In a walking toy's left foot, this body holds the ankle servo and rolls with it about a fore-and-aft axis 13 mm above the table (x outward from that axis, y backward from the hip's upright axis, z from the table). The servo case, 22.5 × 12 × 22.5 mm, lies from x = -6 to 16.5 with its shaft forward on the axis, its 4 mm gear tower ending at y = -11.1, its spline at y = -14.3, and 2.5 mm lugs starting at y = -3; a retainer closes it from below at z = 7 with screws at x = -8.5 and 19, y = 1.8. Leg straps with round ends of 7.4 mm radius stand outside y = -13.6 and 20 and carry 9 mm journals, the rear one ending at y = 16.6 with a groove from y = 18, while a sole spanning x = -12.7 to 29.8 and y = -26 to 29.4 meets the housing at z = 3 and closes the space under both journals with tongues. It must take a 50 N downward pull and 0.12 N·m, and 50,000 are needed a year.

Servo, retainer and sole all come from below, so the housing is an open-bottomed ABS box with 1.4 mm walls and 1.5° of draft on its sides.

The two journal slots are also open below. They leave the mould without side cores, and the load still works: a downward pull on the foot presses the closed upper half of each slot onto its journal. Behind, the groove takes away contact at the wall, so a saddle inside bears on the journal's end. It ends 2 mm above the axis, where the journal is 8.1 mm wide; at 25 N over 8.1 × 1.1 mm that is 2.8 MPa.

Ribs grip the servo's lugs fore and aft and run into the screw bosses. The roof is 0.1 mm above the case, so the retainer holds it without forcing it.

The flange follows the sole and tops out at z = 5.1, 0.5 mm under the strap ends. Four pegs locate the sole. A 1.5 mm vent in the inner wall needs the mould's only side pin.

The part in CadQuery (millimetres):

```python
"""Left foot housing."""

import math
import cadquery as cq

DRAFT = 0.6  # degrees, on ribs, bosses and hidden faces
PLAY = 0.1  # a side, between mouldings that locate each other
RUN = 0.25  # on the diameter of a moulded bearing or a locating peg
LEAD_IN, INNER_EDGE = 0.3, 0.5
PILOT_D = 1.6
CLEAR_D = 2.2
BOSS_D = 4.4
ANKLE_Z = 13
SEAM_DEPTH = 0.2
SERVO_L = 22.5
SERVO_W = 12
SHAFT_IN = 6
LUG_T = 2.5
LUG_DOWN = 8.1
SPLINE_H = 3.2
SERVO_END = SERVO_L - SHAFT_IN
ANKLE_SERVO_Y = -11.1
PIVOT_D = 9
PIN_END_Y = 16.6
PLATE_IN, PLATE_OUT, PLATE_FRONT, PLATE_BACK, PLATE_R = -12.7, 29.8, -26, 29.4, 8
SOLE_T = 3
FLANGE_TOP = 5.1
FOOT_WALL = 1.4
FOOT_DRAFT = 1.5
BOX_OUT, BOX_FRONT, BOX_BACK, BOX_TOP, BOX_R, BOX_CORNER, BOX_EDGE = 23.4, -13.3, 19.7, 21.8, 7.5, 1.4, 0.8
TRAY_IN, TRAY_OUT, TRAY_FRONT, TRAY_BACK, TRAY_R, TRAY_Z = -7.8, 18.8, -7.8, 15, 3, 20.3
TRAY_LINE = 0.8  # in from the tray's rim
VENT_Y, VENT_Z, VENT_D, VENT_DIMPLE = 4.3, 8.3, 1.5, 2.3
SOLE_PEG_D, SOLE_PEG_Z = 2.4, 1.5
SOLE_PEGS = [(x, y) for x in (-6, 23.1) for y in (-20.4, 23.8)]
RETAINER_T = 1.4
RETAINER_Y = 1.8
RETAINER_X = (-8.5, 19)
LUG_RIB = 1.5
RETAINER_Z = ANKLE_Z - SERVO_W / 2 - RETAINER_T


def slope(length, angle=DRAFT):
    return length * math.tan(math.radians(angle))


def patch(x0, x1, y0, y1, radius=0):
    sketch = cq.Sketch().push([((x0 + x1) / 2, (y0 + y1) / 2)]).rect(abs(x1 - x0), abs(y1 - y0)).reset()
    if radius:
        sketch = sketch.vertices().fillet(radius).reset()
    return sketch


def prism(sketch, z, height, taper=0):
    """A level sketch at height z, extruded up, or down if the height is negative."""
    return cq.Workplane("XY", origin=(0, 0, z)).placeSketch(sketch).extrude(height, taper=taper)


def pilot(depth):
    """The cored hole for a thread-forming screw, from z = 0 down, with its lead-in."""
    mouth = PILOT_D / 2 + 0.03
    return (
        cq.Workplane("XZ")
        .polyline([(0, 0), (0, -depth), (mouth - slope(depth), -depth), (mouth, -LEAD_IN), (CLEAR_D / 2, 0)])
        .close()
        .revolve(360, (0, 0), (0, 1))
    )


def plate_outline(inset=0, wider=0):
    return patch(PLATE_IN + inset - wider, PLATE_OUT - inset, PLATE_FRONT + inset, PLATE_BACK - inset, PLATE_R - inset)


def foot_box(inset=0, wider=0):
    """The servo's box on the foot: round at the front corners, square behind."""
    plan = (
        patch(PLATE_IN + inset - wider, BOX_OUT - inset, BOX_FRONT + inset, BOX_BACK - inset)
        .vertices("<Y")
        .fillet(BOX_R - inset)
        .reset()
        .vertices(">Y" if inset else ">Y and >X")
        .fillet(BOX_CORNER)
        .reset()
    )
    box = prism(plan, SOLE_T, BOX_TOP - inset - SOLE_T, FOOT_DRAFT)
    return box.faces(">Z").edges().fillet(INNER_EDGE if inset else BOX_EDGE)


def tray(grow=0, top=BOX_TOP):
    """The shallow recess on top of the box."""
    plan = patch(TRAY_IN - grow, TRAY_OUT + grow, TRAY_FRONT - grow, TRAY_BACK + grow, TRAY_R + grow)
    return prism(plan, top, -(top - TRAY_Z + grow), 8).faces("<Z").edges().fillet(INNER_EDGE)


def vent():
    """The small hole in the inner wall, with its dimple."""
    sunk = (VENT_DIMPLE - VENT_D) / 2 + slope(VENT_Z - SOLE_T, FOOT_DRAFT)
    return (
        cq.Workplane("XY", origin=(PLATE_IN, VENT_Y, VENT_Z))
        .polyline([(0, 0), (FOOT_WALL + 0.5, 0), (FOOT_WALL + 0.5, VENT_D / 2), (sunk, VENT_D / 2), (0, VENT_D / 2 + sunk)])
        .close()
        .revolve(360, (0, 0), (1, 0))
    )


SPLINE_WAY = ANKLE_SERVO_Y - SPLINE_H - RUN  # the front slot runs on into the flange, to let the spline pass


def pivot_slot(start, end):
    """A bearing for a journal, open below, where the sole's tongue closes it."""
    radius = (PIVOT_D + RUN) / 2
    return (
        cq.Workplane("XZ", origin=(0, start, 0))
        .moveTo(radius, ANKLE_Z)
        .lineTo(radius + slope(ANKLE_Z), 0)
        .lineTo(-radius - slope(ANKLE_Z), 0)
        .lineTo(-radius, ANKLE_Z)
        .threePointArc((0, ANKLE_Z + radius), (radius, ANKLE_Z))
        .close()
        .extrude(start - end)
    )


def make_ribs():
    """They hold the servo by its lugs and take the retainer's screws."""
    top = BOX_TOP - 1
    bottom = RETAINER_Z + RETAINER_T
    lug = ANKLE_SERVO_Y + LUG_DOWN
    ribs = (
        cq.Workplane("XY", origin=(0, 0, top))
        .pushPoints([(x, RETAINER_Y) for x in RETAINER_X])
        .circle(BOSS_D / 2)
        .extrude(bottom - top, taper=DRAFT)
    )
    for near, far in ((-SHAFT_IN - PLAY, PLATE_IN + 1), (SERVO_END + PLAY, BOX_OUT - 1)):
        ribs = ribs.union(prism(patch(near, far, lug - LUG_RIB, lug - PLAY / 2), top, bottom - top, DRAFT))
        ribs = ribs.union(prism(patch(near, far, lug + LUG_T + PLAY / 2, RETAINER_Y + LUG_RIB), top, bottom - top, DRAFT))
    for x in RETAINER_X:
        ribs = ribs.cut(pilot(SERVO_W).rotate((0, 0, 0), (1, 0, 0), 180).translate((x, RETAINER_Y, bottom)))
    # the saddle on the rear journal's end
    saddle = patch(-PIVOT_D / 2 - 1, PIVOT_D / 2 + 1, PIN_END_Y, BOX_BACK - FOOT_WALL + LEAD_IN)
    return ribs.union(prism(saddle, top, ANKLE_Z + 2 - top, DRAFT))


def make_left_foot_housing():
    roof = ANKLE_Z + SERVO_W / 2 + PLAY
    under = FLANGE_TOP - FOOT_WALL
    flange = prism(plate_outline(wider=0.3), SOLE_T, FLANGE_TOP - SOLE_T, FOOT_DRAFT)
    flange = flange.faces(">Z").edges().fillet(BOX_EDGE)

    # the inner wall is one drafted plane across box and flange
    beyond = (
        cq.Workplane("XZ")
        .polyline([
            (PLATE_IN - slope(SOLE_T, FOOT_DRAFT), 0),
            (PLATE_IN + slope(BOX_TOP, FOOT_DRAFT), SOLE_T + BOX_TOP),
            (PLATE_IN - 5, SOLE_T + BOX_TOP),
            (PLATE_IN - 5, 0),
        ])
        .close()
        .extrude(40, both=True)
    )
    housing = foot_box(wider=0.8).union(flange).cut(beyond)
    housing = (
        housing.faces("<X")
        .edges("%LINE")
        .filter(lambda e: FLANGE_TOP < e.Center().z < TRAY_Z)
        .fillet(BOX_EDGE / 2)
    )

    housing = (
        housing.cut(foot_box(FOOT_WALL))
        .cut(prism(plate_outline(FOOT_WALL + 0.1), SOLE_T, under - SOLE_T))
        .union(tray(TRAY_Z - roof, BOX_TOP - FOOT_WALL / 2))
        .union(make_ribs())
        .cut(tray())
        .cut(pivot_slot(SPLINE_WAY, ANKLE_SERVO_Y))
        .cut(pivot_slot(PIN_END_Y - 1, BOX_BACK))
    )

    # the fine line round the tray's floor
    outer, inner = [
        prism(
            patch(TRAY_IN + inset, TRAY_OUT - inset, TRAY_FRONT + inset, TRAY_BACK - inset, TRAY_R - inset),
            TRAY_Z,
            -SEAM_DEPTH,
        )
        for inset in (TRAY_LINE, TRAY_LINE + LEAD_IN)
    ]
    housing = housing.cut(outer.cut(inner)).cut(vent())

    pegs = (
        cq.Workplane("XY", origin=(0, 0, SOLE_PEG_Z))
        .pushPoints(SOLE_PEGS)
        .circle((SOLE_PEG_D - RUN) / 2)
        .extrude(under - SOLE_PEG_Z)
    )
    return housing.union(pegs).faces("<Z").edges().chamfer(LEAD_IN)


result = make_left_foot_housing()
```
